The first reduction of a small robot drive needs a pinion on the motor's output and an idler beside it; use one design for both.

From the motor's axis to the idler's is 8.06 mm, and from the idler's to the driven wheel's is 16.12 mm. The wheel has 24 teeth of module 1 at 20 degrees, 3.7 mm wide, with a tip radius of 12.9 mm. The wheel must turn at a third of motor speed.

Both of our gears sit on cross axles 4.7 mm across with 1.8 mm ribs. They must grip these by themselves, yet pull off by hand. Along the axles there is 8.2 mm of room.

The motor stalls at 0.02 N m and runs at 400 rpm. There is no lubrication. Across the year we need 40,000.

To turn the 24-tooth wheel at a third of motor speed takes 8 teeth of module 1. Two such gears want 8 mm between axes, and gear and wheel want 16 mm, so the given distances leave 0.06 and 0.12 mm for running play.

With so few teeth the axle hardly fits. The root circle is 5.6 mm across, and under the tooth gaps only about 0.45 mm is left to the bore's corners. The gear is therefore 7.8 mm long, nearly all the room there is, to spread its grip. Two small barbs in the bore hold the axle.

At the root a tooth is 1.06 mm thick. At stall, 0.02 N m puts 4.1 N on its tip, 2.1 mm up. Over the wheel's 3.7 mm width that is about 12 MPa.

Injection-moulded acetal carries this, runs dry and gives a little when the axle goes in. The mould parts at the gear's middle, and the gates sit on an end face, clear of the teeth.

The model, in CadQuery:

```python
"""Gear 8."""

from math import acos, cos, pi, radians, sin, sqrt, tan
import cadquery as cq

BEAM_H = 7.8
DRAFT = 0.6
AXLE_D = 4.7
AXLE_RIB = 1.8
GRIP = -0.04
BARB, BARB_W, BARB_L = 0.1, 0.8, 1.6  # two barbs make a gripping bore 0.2 tight, for 15 to 30 N
MOUTH = 0.3  # lead-in of bores
MODULE, PRESSURE_ANGLE, BACKLASH = 1, 20, 0.16
PINION_TEETH = 8
ADDENDUM, DEDENDUM = 0.9, 1.2


def cross(across, rib, z):
    """The outline of a cross with round ends, at height z."""
    r, t = across / 2, rib / 2
    e = sqrt(r**2 - t**2)
    return (
        cq.Workplane("XY", origin=(0, 0, z))
        .moveTo(e, -t)
        .threePointArc((r, 0), (e, t))
        .lineTo(t, t)
        .lineTo(t, e)
        .threePointArc((0, r), (-t, e))
        .lineTo(-t, t)
        .lineTo(-e, t)
        .threePointArc((-r, 0), (-e, -t))
        .lineTo(-t, -t)
        .lineTo(-t, -e)
        .threePointArc((0, -r), (t, -e))
        .lineTo(t, -t)
        .close()
        .val()
    )


def cross_bore(length):
    """The gripping bore for a cross axle, along z, with a lead-in at each end and barbs in its middle."""
    across, rib = AXLE_D + GRIP, AXLE_RIB + GRIP
    widening = length * tan(radians(DRAFT))
    half = cq.Workplane(
        obj=cq.Solid.makeLoft(
            [cross(across, rib, 0), cross(across + widening, rib + widening, length / 2)], True
        )
    )
    mouth = cq.Solid.makeCone(
        AXLE_D / 2 - 3 * MOUTH, AXLE_D / 2 - MOUTH, 2 * MOUTH, pnt=cq.Vector(0, 0, length / 2 - 2 * MOUTH)
    )
    half = half.union(cq.Workplane(obj=mouth))
    r = AXLE_D / 2
    barb = (
        cq.Workplane("XZ")
        .polyline([(r - BARB, 0), (r + BARB, -BARB_L), (r + BARB, BARB_L)])
        .close()
        .extrude(BARB_W / 2, both=True)
    )
    return half.union(half.mirror("XY")).cut(barb).cut(barb.rotate((0, 0, 0), (0, 0, 1), 180))


def teeth(count):
    """An involute gear's outline, with a tooth on +x."""
    pitch_r = MODULE * count / 2
    base_r, tip_r, root_r = pitch_r * cos(radians(PRESSURE_ANGLE)), pitch_r + ADDENDUM, pitch_r - DEDENDUM
    involute = lambda r: tan(acos(min(base_r / r, 1))) - acos(min(base_r / r, 1))
    half = lambda r: (pi * MODULE / 2 - BACKLASH) / (2 * pitch_r) + involute(pitch_r) - involute(r)
    mid_r = (base_r + tip_r) / 2
    at = lambda r, a: (r * cos(a), r * sin(a))

    outline = cq.Workplane("XY").moveTo(*at(root_r, -half(root_r)))
    for n in range(count):
        a = 2 * pi * n / count
        outline = (
            outline.lineTo(*at(base_r, a - half(base_r)))
            .threePointArc(at(mid_r, a - half(mid_r)), at(tip_r, a - half(tip_r)))
            .threePointArc(at(tip_r, a), at(tip_r, a + half(tip_r)))
            .threePointArc(at(mid_r, a + half(mid_r)), at(base_r, a + half(base_r)))
            .lineTo(*at(root_r, a + half(root_r)))
            .threePointArc(at(root_r, a + pi / count), at(root_r, a + 2 * pi / count - half(root_r)))
        )
    return outline.close()


result = teeth(PINION_TEETH).extrude(BEAM_H / 2, both=True).cut(cross_bore(BEAM_H))
```
